A protein skimmer's water level is set by turning an upright 25 mm pipe beside the column; this part steadies the pipe halfway up and carries its scale. From the column's axis, the clear acrylic body offers a turned seat of 124 mm diameter, nearly 7 mm high, over a 0.5 mm ledge. The pipe's axis is 93 mm out. For cleaning, the pipe is drawn up with an O-ring on it, 25.8 mm across. An index dot on the pipe sits 10 mm above the ledge. Seen from above and measured about the pipe's axis from the outward direction, it moves from 217 degrees (most open) to 138 degrees (most throttled). A 20 N push on the knob puts about 40 N sideways on this part. It gets splashed with seawater. Yearly number: 1,500.

One flat plate can be ring, bearing and dial, so I rout it from 5 mm acrylic sheet, which cements to the acrylic body.

- **Ring:** 124.2 mm bore on the 124 mm seat, 132 mm outside. It drops over the neck and rests on the ledge, which sets its height while the cement cures.
- **Ear:** its sides run from an 18 mm radius round the pipe to the ring at ±38 degrees. That gives a root about 80 mm wide against sideways pushes on the pipe.
- **Pipe hole:** 26.2 mm. The 25.8 mm O-ring passes, and the pipe turns freely with 0.6 mm a side.
- **Scale:** four marks, 0.4 mm deep, between 138 and 222 degrees round the pipe. They widen from 1.5 to 4.5 mm toward the open end, so the direction reads without figures. They lie on the body's side of the hole, and the dot turns 5 mm above them.

The model, in CadQuery:

```python
"""Guide."""

from math import acos, atan2, cos, degrees, hypot, radians, sin
import cadquery as cq

PLATE = 5
CEMENT = 0.2  # play on a diameter between two machined faces, for solvent cement
EDGE_R = 1
PIPE_X = 93
MARK_DEPTH = 0.4
MARK_R = 0.5
GUIDE_D = 132
EAR_R = 18
EAR_ANGLE = 38
EAR_HOLE = 26.2
GUIDE_SEAT = 124  # the body is turned true down to a ledge for the guide
SCALE_R, SCALE = 19, [(138, 150, 1.5), (153, 170, 2.5), (173, 192, 3.5), (195, 222, 4.5)]  # from, to, width


def polar(r, angle):
    return r * cos(radians(angle)), r * sin(radians(angle))


root_x, root_y = polar(GUIDE_D / 2, EAR_ANGLE)
reach = hypot(root_x - PIPE_X, root_y)
tip_angle = degrees(atan2(root_y, root_x - PIPE_X) - acos(EAR_R / reach))
tip_x, tip_y = polar(EAR_R, tip_angle)
tip_x += PIPE_X

guide = (
    cq.Workplane("XY")
    .moveTo(root_x, root_y)
    .threePointArc((-GUIDE_D / 2, 0), (root_x, -root_y))
    .lineTo(tip_x, -tip_y)
    .threePointArc((PIPE_X + EAR_R, 0), (tip_x, tip_y))
    .close()
    .extrude(PLATE)
    .edges("|Z")
    .edges("<X")
    .fillet(6)
    .faces(">Z")
    .edges()
    .fillet(EDGE_R)
)
guide = (
    guide.faces(">Z")
    .workplane(origin=(0, 0, 0))
    .hole(GUIDE_SEAT + CEMENT)
    .center(PIPE_X, 0)
    .hole(EAR_HOLE)
)

for start, end, width in SCALE:
    middle = (start + end) / 2
    mark = (
        cq.Workplane("XY", origin=(PIPE_X, 0, PLATE))
        .moveTo(*polar(SCALE_R, start))
        .threePointArc(polar(SCALE_R, middle), polar(SCALE_R, end))
        .lineTo(*polar(SCALE_R + width, end))
        .threePointArc(polar(SCALE_R + width, middle), polar(SCALE_R + width, start))
        .close()
        .extrude(-MARK_DEPTH)
        .edges("|Z")
        .fillet(MARK_R)
    )
    guide = guide.cut(mark)

result = guide
```
